- Gives a changeover switch's main shaft its three positions without power: hold at 0°, dead centre 50° to either side, then throw the shaft on and press it against stops at 90°.
- Roller: 14 mm across, 8 mm wide, on a straight line through the shaft's axis; its centre is 22 mm from the axis at 0°. Springs push it inward with 640 to 940 N over a stroke of 8.2 mm.
- Shaft: 15.96 mm with two flats 11.96 mm apart, parallel to the roller's line at 0°.
- It sits between a crank's boss and a shaft collar, 7 mm apart, and sets the end play.
- Fixed pillars limit its sweep to a radius of 24.8 mm.
- Closing contacts resist with up to 180 N x 35.7 mm per radian = 6.4 N m. The motor gives 17 N m.
- One per switch, 8,000 a year.

The roller has to find a valley at 0° and a crest on each side, so the outline is symmetric about that valley. The valley's radius is 4 mm, less than the roller's 7 mm; the roller therefore rests on both flanks and the shaft has no slack at 0°.

Beyond the crests the flanks fall steeply. The springs return about 790 N x 8.2 mm = 6.5 J over 40°, or 0.70 rad, a mean of 9.3 N m. That beats the contacts' 6.4 N m. The motor must climb the same flank when leaving, so it cannot be much steeper with 17 N m available. The flanks still slope at 90°, which keeps the shaft on its stops.

At the crest up to 940 N bears on a line 7 mm long, 134 N per mm, on a radius of only 2.5 mm. Hence the hardening, to about 55 HRC.

Profile and two-flat bore are constant through the thickness, so pressing and sintering give both without cutting. Only the faces are ground, for the end play.

CAD program (build123d, mm):

```python
"""Star cam. A valley for 0 between two crests, the dead centres; the flanks beyond them press the crank pin on its stops at I and II."""

import math
from build123d import *

SIDES = (1, -1)
HUB_BORE = 16
HUB_FLATS = 12
STAR_THICK = 7
STAR_FLANKS = ((14.4, 0), (18, 25), (22.2, 50.6), (18.4, 65), (12.3, 85))
CREST_RADIUS = 2.5
VALLEY_RADIUS = 4


def polar(radius, angle, centre=(0, 0)):
    return (centre[0] + radius * math.cos(math.radians(angle)), centre[1] + radius * math.sin(math.radians(angle)))


CUT = Mode.SUBTRACT


def rise(sketch, start, end, draft=0, mode=Mode.ADD, plane=Plane.XY, blend=0):
    solid = extrude(sketch, abs(end - start), dir=(0, 0, 1), mode=Mode.PRIVATE)
    if draft:
        solid = solid.solid().draft(solid.faces().filter_by(Plane.XY, reverse=True), Plane.XY, draft)
    if blend:
        solid = solid.solid().fillet(blend, solid.edges().group_by(Axis.Z)[-1])
    add(plane.offset(start).location * (solid if end > start else solid.mirror(Plane.XY)), mode=mode)


def two_flats(diameter, across, radius=0):
    with BuildSketch() as sketch:
        Circle(diameter / 2)
        Rectangle(2 * diameter, across, mode=Mode.INTERSECT)
        if radius:
            fillet([corner for corner in sketch.vertices() if abs(corner.Y) > across / 4], radius)
    return sketch.sketch


back, end = STAR_FLANKS[-1]
with BuildPart() as star:
    with BuildSketch() as plan:
        with BuildLine():
            for s in SIDES:
                flanks = [polar(radius, 180 + s * angle) for radius, angle in STAR_FLANKS]
                ThreePointArc(*flanks[:3])
                ThreePointArc(*flanks[2:])
            ThreePointArc(polar(back, 180 - end), (back, 0), polar(back, 180 + end))
        make_face()
        valleys = plan.vertices().sort_by_distance((0, 0, 0))[:3]
        fillet(valleys, VALLEY_RADIUS)
        fillet(plan.vertices().sort_by_distance((0, 0, 0))[-2:], CREST_RADIUS)
    extrude(amount=STAR_THICK, dir=(0, 0, 1))
    rise(two_flats(HUB_BORE, HUB_FLATS), 0, STAR_THICK, mode=CUT)

result = star.part
```
